Two of these, one on each side of a lever, hold the lever's pivot pin down in an air gripper's body. Measure from the pin's axis and the lever's middle.

- Pin: 6.35 × 19.05 mm; its lower half lies in the body
- Lever: 8 mm wide, swinging between the two
- Body slot: 8 mm wide, with round ends centred 15.5 mm from the middle; below each centre a hole of 6.1 mm, 5.5 mm deep from the pin's axis
- Cover: a flat plate 17 mm above the axis
- Jaw: slides across the slot, underside 10 mm above the axis, in a guide reaching 11 mm to each side
- Load on each: 605 N upward and 605 N sideways across the pin, three times that if one lever takes the whole thrust
- It must drop in from above and lift out for repair.
- 3,000 a year, greased

The load goes from the pin up to the cover, but a jaw slides in between. The shape therefore steps round it: a low tongue over the pin, reaching 8 mm above its axis, and a post outside the guide, reaching 16.98 mm. The post stands 0.4 mm clear of the guide and leaves 0.02 mm under the cover.

- A round saddle in the tongue fits over the pin's upper half. 605 × √2 N on 29 mm² is 30 MPa, or 90 MPa in the worst case. Its ball-shaped end stops the pin endwise.
- The tongue starts 4.2 mm from the middle and leaves the lever 0.2 mm on its side.
- A 6 mm leg, reaching 5.2 mm below the axis, locates the part in its hole.
- Width is 7.94 mm for the 8 mm slot.

It is milled from heat-treated 42CrMo4 and blackened, with no hardening afterwards to distort the saddle.

The part in build123d (millimetres):

```python
"""Pin insert. X runs along the pin's axis from its middle."""

from build123d import *

LEAD_IN = 0.5
BODY_H = 55.5
GUIDE_W = 22
LEVER_W = 8
PIVOT_Z = 38.5
PIN_D = 6.35
SEAT_D = PIN_D + 0.01
LEVER_SIDE_PLAY = 0.2
CROSS_W, CROSS_SPAN = 8, 31  # the inserts' slot down to the pin's axis, between the centres of its ends
INSERT_W, INSERT_PLAY = CROSS_W - 0.06, 0.02
INSERT_H = BODY_H - PIVOT_Z - INSERT_PLAY
TONGUE_END, TONGUE_H, SKIRT_Z = LEVER_W / 2 + LEVER_SIDE_PLAY, 8, 0.5
SADDLE_END = 9.2  # the saddle's round end stops the pin endwise
LEG_D, LEG_H = 6, 5.2  # locates the insert
POST_FACE = GUIDE_W / 2 + 0.4
ON_BASE = (Align.CENTER, Align.CENTER, Align.MIN)


def pin_seat(start, end):
    """The round seat of a pivot pin, along X, between the centres of its ball ends."""
    with BuildPart(mode=Mode.PRIVATE) as seat:
        with BuildSketch(), Locations(((start + end) / 2, 0)):
            SlotCenterToCenter(end - start, SEAT_D)
            split(bisect_by=Plane.XZ)
        revolve(axis=Axis.X)
    return seat.part


centre, back = CROSS_SPAN / 2, (CROSS_SPAN + INSERT_W) / 2
with BuildPart() as insert:
    with BuildSketch(Plane.XZ):
        Polygon((TONGUE_END, SKIRT_Z), (back, SKIRT_Z), (back, INSERT_H), (POST_FACE, INSERT_H), (POST_FACE, TONGUE_H),
                (TONGUE_END, TONGUE_H), align=None)
    extrude(amount=INSERT_W / 2, both=True)
    # Round back
    with BuildSketch():
        SlotCenterToCenter(CROSS_SPAN, INSERT_W)
    extrude(amount=INSERT_H, mode=Mode.INTERSECT)
    # Saddle over the pin
    add(pin_seat(0, SADDLE_END), mode=Mode.SUBTRACT)
    # Round leg, with a lead-in at its foot
    with Locations((centre, 0, -LEG_H)):
        Cylinder(LEG_D / 2, LEG_H + SKIRT_Z, align=ON_BASE)
    chamfer(insert.edges().group_by(Axis.Z)[0], LEAD_IN)

result = insert.part
```
